An 8 mm stainless brush shaft passes through the side plate of a pool robot and needs a bearing there that lives in pool water without grease. The datum is the plate's inner face on the shaft's axis. The plate offers a 12 mm hole, 8 mm long, with a keyway 2.7 mm wide that reaches 6.95 mm from the axis. A 12 mm retaining clip on the shaft ends 2.25 mm inside the datum and pushes outward, and a gear starts 8.5 mm outside it. The shaft turns at 180 rpm under about 20 N. When the brush jams it stands still under 130 N. We use 40,000 a year.

Acetal against stainless steel runs well in water, and at this load a plain bush is enough: 130 / (8 x 8) = 2 MPa with the brush jammed.

The sleeve is 8 mm long, flush with the plate's far side and 0.5 mm short of the gear. It is 12.1 mm across next to the flange, so it presses into the hole there, and slightly slimmer toward its chamfered tip, so it starts easily. A 2.4 mm rib enters the keyway and stops it from turning if the press fit relaxes.

The 16 mm flange is 2 mm thick. It takes the clip's thrust and leaves 0.25 mm of end play. The bore is 8.3 mm at the outer end and about 8.5 mm at the flange. That covers draft and the slight closing when the bush is pressed in.

The model, in FreeCAD:

```python
"""Brush bush."""

import math
import FreeCAD as App
import Part
from FreeCAD import Vector

DRAFT = 0.6


def lean(length, draft=DRAFT):
    return abs(length) * math.tan(math.radians(draft))


def rect(x0, x1, y0, y1, z):
    return Part.makePolygon([Vector(x0, y0, z), Vector(x1, y0, z), Vector(x1, y1, z), Vector(x0, y1, z), Vector(x0, y0, z)])


def bush_key(r, length):
    """The rib on +x that keeps a bush of radius r from turning in its seat."""
    d = lean(length + 1)
    first = rect(r - 1, r + 0.8, -1.2, 1.2, -1)
    last = rect(r - 1 + d, r + 0.8 - d, -1.2 + d, 1.2 - d, length)
    return Part.makeLoft([first, last], True, True)


points = [(4.5, -2), (8, -2), (8, 0), (6.05, 0), (5.98, 7.2), (5.6, 8), (4.15, 8), (4.25, -1.6)]
profile = Part.Face(Part.makePolygon([Vector(x, 0, z) for x, z in points + points[:1]]))
bush = profile.revolve(Vector(0, 0, 0), Vector(0, 0, 1), 360)
bush = bush.fuse(bush_key(6, 6.5)).removeSplitter()

result = bush
Part.show(result)
```
